At the mouth of a robot joint a fixed housing faces a turning clamp ring, and a replaceable ring between them must take any rubbing. From the mouth's plane, the housing's 112 mm bore is free for 2 mm inward, where a shaft seal begins; the clamp's face, 111 mm across, lies 1 mm outward. A rubber band on the clamp, moulded to 110 mm inside, overhangs that face and ends 0.3 mm from the housing. The shaft within is 100 mm across. It turns at up to 180°/s, indoors, with splashes and dust, and 9,000 rings are needed a year.

Rubber slides on this ring, and metal may, at π x 0.0555 = 0.17 m/s at most and with almost no load. Acetal does that dry, and 9,000 a year justify an injection mould.

The ring fills the 2 mm deep recess and stands 0.8 mm proud of the housing. That leaves 0.2 mm to the clamp's face, so seal and clamp keep it in place without adhesive, and if anything shifts, the clamp touches plastic first.

The proud part is 111 mm across, the same as the clamp. The rubber band's free edge, moulded 1 mm smaller, rests lightly on it and keeps coarse dirt from the shaft seal. The part in the bore is 111.4 mm, 0.3 mm loose all round, so it drops in by hand. A 106 mm bore stays 3 mm clear of the shaft.

CAD program (build123d, mm):

```python
"""Large wear ring."""

from types import SimpleNamespace
from build123d import *

SHOULDER_OFFSET = 137.8
WRIST_2_OFFSET = 99.7
PRESS = 0.02  # a side: a ground seat in a reamed bore
LARGE = SimpleNamespace(
    name="Large", r=58, wall=3.5, output=67, port=SHOULDER_OFFSET - 67, port_r=56.5, band=6.5, mouth=6.5, blend=8,
    rim=39, slope=18.5, top=64, top_tilt=3, crown=(7, 16), bead=3.5, label=(26, 17), lid_screw=12, lid_grip=6,
    post_r=49, post_angles=(45, 135, 225, 315), upper_post=10,
    # size 25 strain wave gear
    seal_r=56, seal_w=5, flange_r=50, flange_face=-55, flange_floor=5, spline_r=42.5, spline_w=11, wave_r=31,
    gear_r=55, race_r=44.5, gear_seat=-22, gear_w=21, gear_bolt=(4, 30), gear_bolt_r=51, output_bolt=(4, 25), output_bolt_r=38.5, bolts=12,
    grease_wall_r=47.5, motor_seal=(30, 37, 4), bulkhead=10,
    # 85 mm frameless motor on two 6805, hollow shaft in an F6704
    stator_r=42.5, rotor_r=28, stack=(-16.5, 3.5), end_turn=3.5, sleeve_r=46.5, bearing=(25, 37, 7), rear_bearing=(20, 27, 4), cable_bore=17,
    # heat plate, brake, encoders and board
    plate=8, plate_r=53.5, cup_r=43, plate_bolt=(4, 16), plate_bolt_r=48.5, plate_angles=(60, 120, 240, 300), notch=(32, 20), board_notch=(43, 22),
    star_r=24.5, clutch_r=18, collar_press=0.03, facing_t=0.5, thrust_t=0.8, shim=(25, 35, 0.3), disc_spring=(34, 25.4, 0.6, 1.6), hub_flats=34, track_r=18,
    plugs=((33, 92, 90), (33, 15, 90), (33, 114, 90), (36, 33, 0), (33, -22, 90), (33, 152, 90)),
    # N m: the motor's 1.6 (16 kPa in an air gap of 56 x 20) x 101 at 75 %, and the controller's limit
    rated=120, peak=150)
SMALL = SimpleNamespace(
    name="Small", r=38, wall=3, output=50, port=WRIST_2_OFFSET - 50, port_r=37, band=3.5, mouth=4.7, blend=6,
    rim=26, slope=22, top=57.5, top_tilt=0, crown=(9, 10), bead=3, label=(18, 17), lid_screw=6, lid_grip=2,
    post_r=31, post_angles=(60, 180, 300), upper_post=15,
    # size 14 strain wave gear
    seal_r=36, seal_w=4, flange_r=32, flange_face=-40, flange_floor=4, spline_r=25, spline_w=7, wave_r=17,
    gear_r=35, race_r=27, gear_seat=-17, gear_w=13, gear_bolt=(3, 20), gear_bolt_r=32, output_bolt=(3, 16), output_bolt_r=22, bolts=8,
    grease_wall_r=29.5, motor_seal=(22, 28, 4), bulkhead=8,
    # 50 mm frameless motor on two 6803, hollow shaft in an F6701
    stator_r=25, rotor_r=14.7, stack=(-11.5, -1.5), end_turn=3.5, sleeve_r=28, bearing=(17, 26, 5), rear_bearing=(12, 18, 4), cable_bore=10,
    # heat plate, brake, encoders and board
    plate=3, plate_r=34.3, cup_r=26, plate_bolt=(3, 12), plate_bolt_r=30.3, plate_angles=(45, 135, 225, 315), notch=(18, 13), board_notch=(27, 15),
    star_r=15.7, clutch_r=12.5, collar_press=PRESS, facing_t=0, thrust_t=1.2, shim=(17, 24, 0.2), disc_spring=(23, 17.4, 0.3, 0.9), hub_flats=24, track_r=12.5,
    plugs=((22.5, 121, 90), (22.5, 19.5, 90), (22.5, 96, 90), (23, 42, 0), (22.5, -28, 90), (22.5, 144, 90)),
    # N m: the gear's mean torque, and the controller's limit
    rated=14, peak=28)
WEAR_RING = (2, 0.8)  # in the bore, proud of the housing
SEAM = SimpleNamespace(neck=44.5, bore=39, clamp=55.5, ring=56.7, teeth=12)
SLEEVE = SimpleNamespace(r=34.6, fit=31, end=4.7, stop=-4, bore=29.5, screws=0, seat=32.8, sunk=34.55)


def half_section(points):
    """Half section through (radius, z) points; a third number chamfers that corner, or rounds it if negative."""
    with BuildSketch(Plane.XZ) as section:
        Polygon(*[p[:2] for p in points], align=None)
        for r, z, size in (p for p in points if len(p) == 3):
            corner = section.vertices().sort_by_distance((r, z, 0))[0]
            if size > 0:
                chamfer(corner, size)
            else:
                fillet(corner, -size)
    return section.sketch


def turned(points, at=Location(), mode=Mode.ADD):
    revolve(at * half_section(points), Axis.Z.located(at), mode=mode)


def wear_ring_profile(s):
    """z = 0 is the mouth's plane and z points into the housing, so the proud part lies below zero."""
    inside, proud = WEAR_RING
    bore, pilot, flange = (SLEEVE.r + 0.2, s.seal_r - 0.2, s.port_r + 0.3) if s is SMALL else (s.seal_r - 3, s.seal_r - 0.3, SEAM.clamp)
    return [(bore, -proud), (flange, -proud), (flange, 0), (pilot, 0), (pilot, inside, 0.3), (bore, inside)]


s = LARGE
points = wear_ring_profile(s)

with BuildPart() as piece:
    turned(points)

result = piece.part
```
